Coolant and chips fall on the cable housing behind a robot's turning column, and a lid must close it. Distances are from the column's axis. The housing's rim runs from 305 to 530.5 mm behind the axis and is 304 mm wide. It carries a foam gasket 24 mm wide and 2 mm thick, to be squeezed by 0.5 mm. M5 nuts lie under it at 338 and 494 mm, 138 mm to each side. Two side cheeks, 314 mm apart over their outsides, run forward from the housing to 260 mm behind the axis and should be covered too. Clamps and cables on the column's skirt, out to 266 mm radius, turn past at the lid's height. Fitters take the lid off to reach the wiring, which carries 400 V to the motors, so a metal lid must be earthed to the housing. 1,500 a year.

A flat sheet is enough, because the gasket does the sealing and the rim supports it all round. I take 2.5 mm mild steel, laser-cut and powder-coated, with no bends.

The lid is 326 mm wide and ends 542 mm behind the axis. It overhangs the rim by 11 mm at the sides and 11.5 mm at the rear, so water drips off outside the joint. Over the cheeks it still overhangs by 6 mm.

The front edge follows an arc of 270 mm radius about the column's axis, 4 mm outside the skirt's radius. This leaves a horn on each side, over the cheeks. In the middle a round notch goes back to 300 mm, 5 mm short of the housing's front edge, so the gasket stays covered. Corners are rounded to 8 mm for the fitters' hands.

Four 5.5 mm holes match the nuts, so the lid is off after four screws. The foam and the powder coat insulate the lid, so a serrated washer goes under each screw head. It cuts through the coating and earths the lid through the screw and its nut, and must go back each time the lid does.

The model, in FreeCAD:

```python
"""Housing lid."""

import FreeCAD as App
import Part
from FreeCAD import Vector

CLEARANCE = {3: 3.4, 4: 4.5, 5: 5.5, 6: 6.6, 8: 9, 10: 11, 12: 13.5, 20: 22}


def grid(xs, ys):
    return [(x, y) for x in xs for y in ys]


PLATE_THICK = 20
NECK_FACE = -305
SHEET = 2.5
HOUSING_LENGTH = 217
HOUSING_Z = (32, 448)
HOUSING_FRONT = NECK_FACE - SHEET
HOUSING_MID = (HOUSING_FRONT - HOUSING_LENGTH / 2, 0, sum(HOUSING_Z) / 2)
LID_SCREWS = grid((-78, 78), (-138, 138))
LID_X, LID_WIDTH, LID_ARC, LID_NOTCH = (-542, -212), 326, 300, 125  # the notch ends 5 short of the front wall
SKIRT_RADIUS = 266


def pierce(shape, points, d, depth=PLATE_THICK):
    holes = [Part.makeCylinder(d / 2, 2 * depth, Vector(x, y, -depth)) for x, y in points]
    return shape.cut(holes)


lid = Part.makeBox(LID_X[1] - LID_X[0], LID_WIDTH, SHEET, Vector(LID_X[0], -LID_WIDTH / 2, 0))
notch = Part.makeCylinder(LID_NOTCH, 3 * SHEET, Vector(LID_NOTCH - LID_ARC, 0, -SHEET))
skirt = Part.makeCylinder(SKIRT_RADIUS + 4, 3 * SHEET, Vector(0, 0, -SHEET))
lid = lid.cut(notch).cut(skirt).removeSplitter()

corners = [e for e in lid.Edges if abs(e.BoundBox.ZLength - SHEET) < 0.01]
lid = lid.makeFillet(8, corners)
lid = pierce(lid, [(HOUSING_MID[0] + x, y) for x, y in LID_SCREWS], CLEARANCE[5])

result = lid
Part.show(result)
```
